Two rudders steer a radio-controlled rescue boat, each in the wash of a 35 mm propeller that gives 9 N, about 4.3 m/s of flow. Design the blade; 240 are needed a year, for fresh water with weed. The datum is the stock's axis at the level of the keel. The stock is a stainless rod of 3.96 mm that comes down to 10 above the datum, with a cross hole for a 1.5 x 6 mm pin at 22. Its bearing tube ends at 38.5, just below the hull. The propeller's tail is 24.5 mm ahead of the axis. The blade turns ±35°, must not reach below the keel, and shares a servo of 0.29 N m stall torque with the other rudder.

Wash over the whole blade, at a lift coefficient of 1, presses with 0.5 x 1000 x 4.3² x 0.00122 = 11 N. To keep that off the servo I put a third of the chord ahead of the stock: 11 mm of 33. If the force acts within 5 mm of the axis, two blades need 0.11 N m, against 0.29 N m.

The blade stands from 1 to 38 mm, between keel level and the bearing tube. Its section is 7.2 mm thick near the stock, which leaves about 1.5 mm of wall beside the 4.2 mm bore, and tapers to 1.2 mm at the tail.

The bore is blind and stops where the stock ends. Epoxy fills the 0.12 mm round the stock, and the pin, in a 1.7 mm cross hole, keeps the blade from turning if the bond lets go. Printed PA12 gives section, bore and cross hole in one step, with no mould.

The model, in CadQuery:

```python
"""Rudder blade."""

import cadquery as cq

BOND = 0.1
LEAD_IN = 0.3
SHAFT_BORE = 4
RUDDER_Z = (1, 38)
RUDDER_CHORD = 33
RUDDER_NOSE = 11
RUDDER_PIN = 1.5
RUDDER_PIN_Z = 22
STOCK_Z = 10

nose, tail = -RUDDER_NOSE, RUDDER_CHORD - RUDDER_NOSE

blade = (
    cq.Workplane("XY", origin=(0, 0, RUDDER_Z[0]))
    .moveTo(0.6, tail)
    .spline(
        [(2.6, 10), (3.6, -1), (2.6, nose + 3), (0, nose), (-2.6, nose + 3), (-3.6, -1), (-2.6, 10), (-0.6, tail)],
        includeCurrent=True,
    )
    .close()
    .extrude(RUDDER_Z[1] - RUDDER_Z[0])
)

# The stock's bore, with its lead-in
blade = (
    blade.faces(">Z")
    .workplane(origin=(0, 0, 0))
    .hole(SHAFT_BORE + 2 * BOND, RUDDER_Z[1] - STOCK_Z)
    .faces(">Z")
    .edges("%CIRCLE")
    .chamfer(LEAD_IN)
)

# The pin's hole, across the blade
pin = (
    cq.Workplane("YZ", origin=(0, 0, RUDDER_PIN_Z))
    .circle(RUDDER_PIN / 2 + BOND)
    .extrude(5, both=True)
)

result = blade.cut(pin)
```
